To change a wheel, the user has to keep the grinder's spindle from turning. A loose pin, dropped in from above by hand, does it: it ties the spindle to the quill round it. Afterwards it is lifted out again.

All heights are from the spindle's axis:

- The housing's ridge is at 36 mm. The way in is an M6 threaded hole, otherwise closed by a plug, with a plug seat 11 mm wide and 4 mm deep.
- The quill's upper wall lies from 22.5 down to 12.5 mm and has a slot 5 mm wide.
- The spindle is 16.9 mm across, with a 5 mm slot right through.
- The quill's lower wall begins at -12.5 mm and must not be touched.

The hardest pull comes from freeing the M6 screw that holds the hub, estimated at 10 N m. The pin lies about on the bench among grit. 1,000 a year, one with each machine.

The way in decides the diameter. An M6 thread has a core of about 5 mm and both slots are 5 mm wide, so the pin is 4.8 mm and drops through all three.

Its head decides the depth. At 16 mm across it can't enter the plug's seat, and rests on the ridge at 36 mm. With a shank of 45 mm the tip then stands 9 mm below the axis. It has passed right through the spindle, and is still 3.5 mm short of the quill's lower wall.

Turned by the spindle, the pin leans in its play and bears first far out: at worst at the top of the M6 thread, 32 mm from the axis. It is held there with 10 N m / 32 mm = 313 N, about 23.5 mm from the spindle's surface. That bends it with 7.4 N m, or some 680 MPa. Soft free-cutting steel would stay bent, so the pin is turned from 42CrMo4, quenched and tempered, which in bar up to 40 mm yields at 750 MPa or more.

The head is 8 mm high, enough for two fingers. The tip is chamfered 0.6 mm to find the slots.

The model, in build123d:

```python
"""Lock pin. Takes the plug's place for a wheel change, and locks the spindle to the quill. Its tip is on z = 0."""

from build123d import *

LOCK_PIN_D = 4.8
LOCK_PIN_L = 45
LOCK_HEAD_D = 16
LOCK_HEAD_L = 8


def turned(*profile, mode=Mode.ADD):
    """Revolves the outline (radius, z) about z."""
    with BuildSketch(Plane.XZ) as section:
        Polygon(*profile, align=None)
    revolve(section.sketch, Axis.Z, mode=mode)


def ring(outside, bore, z0, z1, edge=0.4):
    """A ring or plug with its outer edges broken."""
    r = outside / 2
    turned((bore / 2, z0), (r - edge, z0), (r, z0 + edge), (r, z1 - edge), (r - edge, z1), (bore / 2, z1))


with BuildPart() as pin:
    ring(LOCK_PIN_D, 0, 0, LOCK_PIN_L + 1, 0.6)
    ring(LOCK_HEAD_D, 0, LOCK_PIN_L, LOCK_PIN_L + LOCK_HEAD_L, 0.8)

result = pin.part
```
